This is the tread of a skid-turning indoor rover, replaced by hand when worn.
- Outside diameter 110 mm, since the axle lies 55 mm above the floor; width 40 mm.
- Fits a plastic rim: 100 mm diameter at both edges, rising to 100.65 mm at mid-width. Eight beads stand there, 45° apart, each 37° long, 2.6 mm wide and 1.5 mm high.
- No glue. It must carry 0.9 N m of drive and 11 N sideways without slipping on the rim.
- Bumps of 40 N; smooth, dry floors and 10 mm door strips, which need a friction of 0.7.
- 2,400 a year.

It has to grip the floor and also stretch over the beads. Their crests are 103.7 mm across against a bore of 99 mm, a stretch of 4.7 %. Natural rubber takes that easily, and compression moulding suits the volume.

The bore is moulded 0.5 mm a side under the rim, about 1 %, so the tyre sits tight. Eight pockets snap over the beads, with 0.2 mm of play across and 1° along. The bead ends carry the drive: 0.9 / 0.051 = 18 N over eight faces of 3.9 mm², or 0.6 MPa.

The tread has two rows of 19 slanted grooves, 3 mm deep, staggered so that their edges do not meet the floor together. A plain rib 5 mm wide runs between the rows. It lies over the pockets, where it keeps 3.7 mm of rubber; a groove there would leave only 0.7 mm. Chamfers at both ends of the bore help it on to the rim.

The part in CadQuery (millimetres):

```python
"""Tyre."""

import math
import cadquery as cq

WHEEL_D = 110
WHEEL_W = 40
RIM_D = 100
RIM_WALL = 3
DRAFT = 1  # degrees, on the rim's seat and the tyre's bore
SPOKES = 8
BEAD_H = 1.5  # square beads round the middle of the seat lock the tyre sideways and carry the drive
BEAD_W = 2.6
BEAD_ANGLE = 37  # length of each; there is one over each of the rim's eight spokes
BEAD_CHAMFER = 0.3
TREAD_DEPTH = 3
GROOVES = 19
GROOVE_ANGLE = 9.2  # width
GROOVE_SWEEP = 11  # from the middle rib to the shoulder
GROOVE_START = (-1, 6.4)  # inner and outer row
MIDDLE_RIB = 5
TYRE_STRETCH = 0.5  # the bore and its pockets are moulded so much under the rim, a side: 1 %
POCKET_PLAY = (0.2, 1)  # of a pocket round its bead: across, and in degrees along
SLOPE = math.tan(math.radians(DRAFT))


def tyre_seat(under=0):
    """The rim's outside, or the tyre's bore under it, from the inner face to the outer one: drafted both ways from the beads."""
    edge, low = RIM_D / 2 - under, (WHEEL_W - BEAD_W) / 2
    return [(edge, 0), (edge + low * SLOPE, low), (edge + low * SLOPE, WHEEL_W - low), (edge, WHEEL_W)]


def bead(under=0, play=(0, 0)):
    """One bead of the rim, or its pocket in the tyre, about +x."""
    crest, angle = tyre_seat(under)[1][0], BEAD_ANGLE + play[1]
    inner, outer = crest - BEAD_H, crest + BEAD_H
    low, high = (WHEEL_W - BEAD_W - play[0]) / 2, (WHEEL_W + BEAD_W + play[0]) / 2
    ridge = (
        cq.Workplane("XZ")
        .polyline([
            (inner, low),
            (outer - BEAD_CHAMFER, low),
            (outer, low + BEAD_CHAMFER),
            (outer, high - BEAD_CHAMFER),
            (outer - BEAD_CHAMFER, high),
            (inner, high),
        ])
        .close()
        .revolve(angle, (0, 0, 0), (0, 1, 0))
    )
    return ridge.rotate((0, 0, 0), (0, 0, 1), -angle / 2)


def groove(start, way):
    """One tread groove, from the middle rib out to the shoulder that lies that way."""
    middle = start + (GROOVE_ANGLE + GROOVE_SWEEP) / 2
    across = lambda angle: WHEEL_D / 2 * math.sin(math.radians(start + angle - middle))
    rib, shoulder = (WHEEL_W + way * MIDDLE_RIB) / 2, (1 + way) * WHEEL_W / 2
    cutter = (
        cq.Workplane("YZ")
        .workplane(offset=RIM_D / 2 - RIM_WALL)
        .polyline([
            (across(0), rib),
            (across(GROOVE_ANGLE), rib),
            (across(GROOVE_ANGLE + GROOVE_SWEEP), shoulder),
            (across(GROOVE_SWEEP), shoulder),
        ])
        .close()
        .extrude(WHEEL_D / 4)
    )
    return cutter.rotate((0, 0, 0), (0, 0, 1), middle)


base = WHEEL_D / 2 - TREAD_DEPTH
tyre = cq.Workplane("XY").circle(WHEEL_D / 2).extrude(WHEEL_W)
for start, way in zip(GROOVE_START, (-1, 1)):
    cutter = groove(start, way)
    for i in range(GROOVES):
        tyre = tyre.cut(cutter.rotate((0, 0, 0), (0, 0, 1), i * 360 / GROOVES))
tyre = tyre.union(cq.Workplane("XY").circle(base).extrude(WHEEL_W))

bore = (
    cq.Workplane("XZ")
    .polyline([(0, 0), *tyre_seat(TYRE_STRETCH), (0, WHEEL_W)])
    .close()
    .revolve(360, (0, 0, 0), (0, 1, 0))
)
tyre = tyre.cut(bore)
tyre = tyre.edges("%CIRCLE").edges(cq.selectors.RadiusNthSelector(0)).chamfer(TYRE_STRETCH)

pocket = bead(TYRE_STRETCH, POCKET_PLAY)
for i in range(SPOKES):
    tyre = tyre.cut(pocket.rotate((0, 0, 0), (0, 0, 1), i * 360 / SPOKES))

result = tyre
```
